Users of a hand riveter change its screw-in nosepieces with a small wrench that is stored on the tool, so 100,000 a year are wanted, resistant to damp. The nosepieces have a hexagon 10 mm across flats and 2.5 mm high, tightened to about 2 Nm by hand. For storage one end pushes into a soft slot up to 26 mm deep and about 11 mm wide, which rises at 31° to the handle; the other end stays outside and has to lie close along the handle's lower edge, which passes 2.9 mm above the floor of the slot's mouth and falls away toward the front at about 20°.

With a hexagon only 2.5 mm high, a flat strip is enough. I blank the wrench from 1.5 mm C45, crank it once, harden it so that the jaw's corners don't spread, and plate it.

The open jaw is 10.3 mm wide, 0.3 mm over the hexagon, in a round head of 18 mm that leaves up to 3.85 mm beside each flat. Rounded corners at the jaw's floor avoid a sharp notch. The shank is 11 mm wide and 31 mm long, with rounded corners to lead it into the slot. About 23 mm of it go in; the bend stays 8 mm in front of the mouth, where the handle's edge is 4.5 mm above the shank's underside. From the hexagon's centre to the shank's end is about 50 mm, so 2 Nm takes 40 N of finger force.

Left straight, the head would fall toward the front at 31°, steeper than the handle's edge, and stand away from it. An 18° crank with a 3 mm inside radius brings it to 13°, so that it lies close under that edge.

The part in CadQuery (millimetres):

```python
"""Wrench. The shank lies along +x on z = 0; the head is cranked up."""

import cadquery as cq

HEX = 10
WRENCH_CRANK = 18
WRENCH_T, WRENCH_W, WRENCH_HEAD, WRENCH_NECK, WRENCH_SHANK, WRENCH_R = 1.5, 11, 18, 23, 31, 3


def wrench_head():
    """The flat end with the jaws, from the bend toward -x."""
    centre = 6 - WRENCH_NECK
    neck = cq.Workplane(origin=(centre, 0, 0)).box(
        -centre, WRENCH_W, WRENCH_T, centered=(False, True, False)
    )
    jaws = (  # fits the nosepieces' hexagon
        cq.Workplane(origin=(centre - 5, 0, 0))
        .box(17, HEX + 0.3, WRENCH_T, centered=(True, True, False))
        .edges("|Z")
        .fillet(3.5)
    )
    return (
        cq.Workplane(origin=(centre, 0, 0))
        .circle(WRENCH_HEAD / 2)
        .extrude(WRENCH_T)
        .union(neck)
        .edges("|Z")
        .edges("<X")
        .fillet(8)
        .cut(jaws)
        .edges("|Z")
        .edges("<X")
        .fillet(0.8)
    )


def wrench_shank():
    return (
        cq.Workplane()
        .box(WRENCH_SHANK, WRENCH_W, WRENCH_T, centered=(False, True, False))
        .edges("|Z and >X")
        .fillet(3)
    )


pivot = WRENCH_T + WRENCH_R
bend = (
    cq.Workplane("YZ")
    .moveTo(0, WRENCH_T / 2)
    .rect(WRENCH_W, WRENCH_T)
    .revolve(WRENCH_CRANK, (0, pivot), (1, pivot))
)
head = wrench_head().rotate((0, 0, pivot), (0, 1, pivot), WRENCH_CRANK)

result = wrench_shank().union(bend).union(head)
```
